Upper half of a floor robot's mop gearbox; 400,000 a year, two per robot. Datum: the vertical spindle's axis, with z 0 at the joint to the lower half.

It must hold and close over:
- a bearing 15 x 24 x 5 on the spindle axis, z 29 to 34, loaded sideways by about 10 N at worst;
- a worm wheel 29.4 across, up to z 2.5;
- along the line y -18.2, z 0: a worm 9.8 across at x -6 to 6, its bearing 6 x 10 x 3 at x 9 to 12, and a motor 24.4 across at x 16.5 to 47.5, which needs cooling air. The motor's front boss, 6.2 across, reaches x 14.7 and its terminals x 50.5; two leads of 1.2 leave its rear along the same line.

Worm thrust peaks at 36 N. A light sensor with a 6 mm snout looks down the spindle axis from above. A return spring hooks on at (36, -18.2), z 18.5, with about 4 N. Screws of 2.2 go into the lower half at (-10.2, 17.6), (5, -29), (38, -0.8) and (38, -35.6). Nothing may rise above z 38. The air is damp.

Both bearings and the motor must keep their places without shims, so one stiff moulding holds all of them. PA6 with 30% glass resists creep under the bearings and stands the motor's warmth.

A flange 2 mm thick carries the four screw holes. From it rises a tower for the spindle, with a seat of 23.94 for the 24 mm bearing, 0.06 tight, and a shoulder above. Its wall there is about 2.1 mm. In damp air the nylon grows by 0.2 to 0.3%, which is 0.05 to 0.07 mm across the seat, so in time the seat guides the bearing and hardly grips it. That is enough: the 10 N don't turn with the spindle, and a collar on the sleeve in the bearing's bore keeps it up against the shoulder. A 6.1 mm hole in the top takes the sensor's snout. The top ends at z 35.9.

Beside it lies half a cradle. It has a groove that locates the worm's bearing both ways, so the 36 N goes into the housing and not into the motor. The motor's wall is 2 mm thick, with two windows for air.

The spring's post is 3.6 mm thick and stands on the cradle. The hook pulls 4.3 mm above its root: 4 x 4.3 / 4.6 mm³ = 4 MPa. All hollows open downward, so one core forms them.

The model, in CadQuery:

```python
"""Mop cover. Here the joint to the lower half lies at z 36.5, so each z is 36.5 more than in the brief."""

import cadquery as cq

DRAFT = 0.6
COVE, ROOT = 1, 0.5  # inside corners: at the tower's outer step, and above the worm wheel
SMALL_CLEAR = 2.5
MODULE = 0.7
SMALL_BEARING = (10, 6, 3)
MOP_SPLIT = 36.5
WORM_D, WORM_TEETH = 8.4, 40
WORM_Y = -(WORM_D + MODULE * WORM_TEETH) / 2
WORM_HUB = (6, 12)
MOP_MOTOR_X = 16.5
MOP_SCREWS = [(-10.2, 17.6), (5, -29), (38, -0.8), (38, -35.6)]
CAM_Z = 26
CAM_L = 44.5
MOP_SPRING_POST = (36, WORM_Y)
MOP_SPRING_Z = 55


def turned(profile):
    """A profile of (r, z) points, revolved about z."""
    return cq.Workplane("XZ").polyline(profile).close().revolve(360, (0, 0, 0), (0, 1, 0))


def on_worm_axis(body):
    """Lays a turned body along the worm's axis, with its z along x."""
    return body.rotate((0, 0, 0), (0, 1, 0), 90).translate((0, WORM_Y, MOP_SPLIT))


WORM_BEARING_X = WORM_HUB[1] - SMALL_BEARING[2]
VENTS = [(20, 32.5), (39, 46)]  # along the motor, whose own slots lie in the second


def motor_cradle():
    cradle = on_worm_axis(turned([(0, -8.4), (5.1, -8.3), (7.4, -5.9), (7.4, 14.4), (14.2, 14.6), (14.2, 52.8), (0, 53.1)]))
    upper_half = cq.Workplane("XY", origin=(0, 0, MOP_SPLIT)).box(200, 200, 50, centered=(True, True, False))
    return cradle.intersect(upper_half)


def motor_room():
    """The worm's chamber, the seat that locates its bearing both ways, and the motor's seat."""
    r, start, end = SMALL_BEARING[0] / 2, WORM_BEARING_X, WORM_BEARING_X + SMALL_BEARING[2]
    seat = [(4.2, start - 1.2), (4.2, start), (r, start), (r, end), (4.2, end), (4.1, 14.2)]
    return on_worm_axis(turned([(0, -6.8), (4.8, -6.7), (5.5, -5.9), (5.5, 6.7), *seat, (3.2, 14.3), (3.2, 16.3), (12.24, MOP_MOTOR_X), (12.24, MOP_MOTOR_X + 31), (10.5, MOP_MOTOR_X + 31.1), (10.5, 51), (2, 51.2), (2, 54), (0, 54)]))


def plate(x0, x1, y0, y1):
    return cq.Workplane("XY", origin=(x0, y0, MOP_SPLIT)).box(x1 - x0, y1 - y0, 2, centered=False)


def mop_flange():
    ears = cq.Workplane("XY", origin=(0, 0, MOP_SPLIT)).pushPoints(MOP_SCREWS).circle(7 / 2).extrude(2)
    return (
        cq.Workplane("XY", origin=(0, 0, MOP_SPLIT))
        .circle(34.6 / 2)
        .extrude(2)
        .union(plate(0, 45, -33, 1.5))
        .union(ears)
        .cut(plate(-5, 12, -40, -32.5))
        .union(plate(-7.5, 5, -20, 0))
    )


MOP_TOP_Z = CAM_Z + CAM_L + 1.9


def make_mop_cover():
    seat = CAM_Z + CAM_L

    tower = turned([(0, MOP_SPLIT + 2), (17.3, MOP_SPLIT + 2), (17.2, 42.2), (14.4, 42.2), (14.05, MOP_TOP_Z), (0, MOP_TOP_Z)])
    tower = tower.edges("%CIRCLE").edges(cq.selectors.RadiusNthSelector(1)).fillet(COVE)

    spring_post = (
        cq.Workplane("XY", origin=(*MOP_SPRING_POST, 49))
        .circle(3.6 / 2)
        .extrude(MOP_SPRING_Z + 4 - 49, taper=DRAFT)
    )

    bore = turned([(0, 36), (15.4, 36), (15.3, 40), (12.45, 40), (12.15, seat - 5), (11.97, seat - 5), (11.97, seat), (10.6, seat), (10.6, seat + 0.4), (3.05, seat + 0.4), (3.05, 75), (0, 75)])
    bore = bore.edges("%CIRCLE").edges(cq.selectors.RadiusNthSelector(-2)).fillet(ROOT)

    cover = motor_cradle().union(mop_flange()).union(tower).union(spring_post).cut(bore).cut(motor_room())

    for x0, x1 in VENTS:
        outline = cq.Sketch().rect(x1 - x0, 14).vertices().fillet(2)
        vent = (
            cq.Workplane("XY", origin=((x0 + x1) / 2, WORM_Y, MOP_SPLIT + 15))
            .placeSketch(outline)
            .extrude(-6, taper=DRAFT)
        )
        cover = cover.cut(vent)

    screw_holes = cq.Workplane("XY", origin=(0, 0, MOP_SPLIT)).pushPoints(MOP_SCREWS).circle(SMALL_CLEAR / 2).extrude(3)
    return cover.cut(screw_holes)


result = make_mop_cover()
```
